- The middle of a small wheel that rolls forward and also slides sideways, in the fore paw of a toy dog.
- Measured from the wheel's centre. The rollers' treads lie on a circle of 12 mm radius, and nothing else may touch the floor.
- Six barrel rollers, 6.2 mm across and 9.2 mm long, turn on steel pins of 1.5 by 12 mm. Three lie in each of two rows, 3.3 mm to either side; their axes are tangential, 8.9 mm out, and the rows are turned 60° to each other.
- A cap closes each row. It has three pegs, 2 mm across and 2.2 mm long, 7 mm out and midway between the rollers.
- The wheel turns on a fixed plastic boss, up to 5.1 mm across within this piece.
- It carries about 1.2 N, and falls 1 m with a 380 g toy.
- Two per toy: 200,000 a year.

Six rollers have to be held without six brackets. I let the core end at the two planes of the rollers' axes, so that it is 6.6 mm thick and each roller lies half in it. Rollers and pins then drop in from the face, and the cap traps them.

The disc is 22.4 mm across, which leaves the treads 0.8 mm proud. Each pocket follows the barrel with 0.15 mm of room or more round it and 0.2 mm at each end, and runs on into grooves for the pin. The pockets reach almost to the middle plane. Only the 60° between the rows keeps opposite ones from breaking into each other; where they overlap, about 1.4 mm remains.

Holes of 2.2 mm, 2.4 mm deep, take the cap's pegs, and the bore of 5.4 mm turns freely on the boss. Everything opens toward one face or the other, so an ABS moulding parts between the rows without slides. ABS also takes the cement for the caps.

The part in CadQuery (millimetres):

```python
"""Omni core. Three rollers lie in each face."""

import math
import cadquery as cq


def tan(degrees):
    return math.tan(math.radians(degrees))


DRAFT = 0.75
PLAY = 0.2  # between mouldings that move
BOSS_D = 4.8
WHEEL_R = 12
OMNI_R = 11.2
OMNI_ROW = 3.3
OMNI_ROLLERS = 3
ROLLER_R, ROLLER_LENGTH, OMNI_PEG = 3.1, 9.2, (2, 7, 2.2)  # peg: size, radius, length
PIN_D = 1.5
PIN_LENGTH = 12


def turned(profile, plane="XZ"):
    """A solid of revolution about the plane's y axis through points (r, height)."""
    return cq.Workplane(plane).polyline(profile).close().revolve(360, (0, 0, 0), (0, 1, 0))


def roller_room():
    half, r = ROLLER_LENGTH / 2 + PLAY, ROLLER_R + 0.15
    return turned([
        (0, -PIN_LENGTH / 2 - 0.1), (PIN_D / 2 + 0.03, -PIN_LENGTH / 2 - 0.1), (PIN_D / 2 + 0.03, -half), (r - 0.6, -half), (r, -1.5), (r, 1.5),
        (r - 0.6, half), (PIN_D / 2 + 0.03, half), (PIN_D / 2 + 0.03, PIN_LENGTH / 2 + 0.1), (0, PIN_LENGTH / 2 + 0.1),
    ], "XY")


def omni_pegs(row):
    """The peg holes in one face, between its rollers."""
    floor = OMNI_ROW - OMNI_PEG[2] - PLAY
    return (
        cq.Workplane("XY", origin=(0, 0, row * floor))
        .polarArray(OMNI_PEG[1], 180 / OMNI_ROLLERS if row > 0 else 0, 360, OMNI_ROLLERS)
        .circle((OMNI_PEG[0] + PLAY) / 2)
        .extrude(row * (5 - floor))
    )


bore_r = (BOSS_D + 0.6) / 2
core = turned([
    (bore_r, -OMNI_ROW), (OMNI_R, -OMNI_ROW), (OMNI_R + OMNI_ROW * tan(DRAFT), 0),
    (OMNI_R, OMNI_ROW), (bore_r, OMNI_ROW),
])

for row in (1, -1):
    # the rows are staggered
    first = 0 if row > 0 else 180 / OMNI_ROLLERS
    room = roller_room().translate((WHEEL_R - ROLLER_R, 0, row * OMNI_ROW))
    for k in range(OMNI_ROLLERS):
        core = core.cut(room.rotate((0, 0, 0), (0, 0, 1), first + 360 * k / OMNI_ROLLERS))
    core = core.cut(omni_pegs(row))

result = core
```
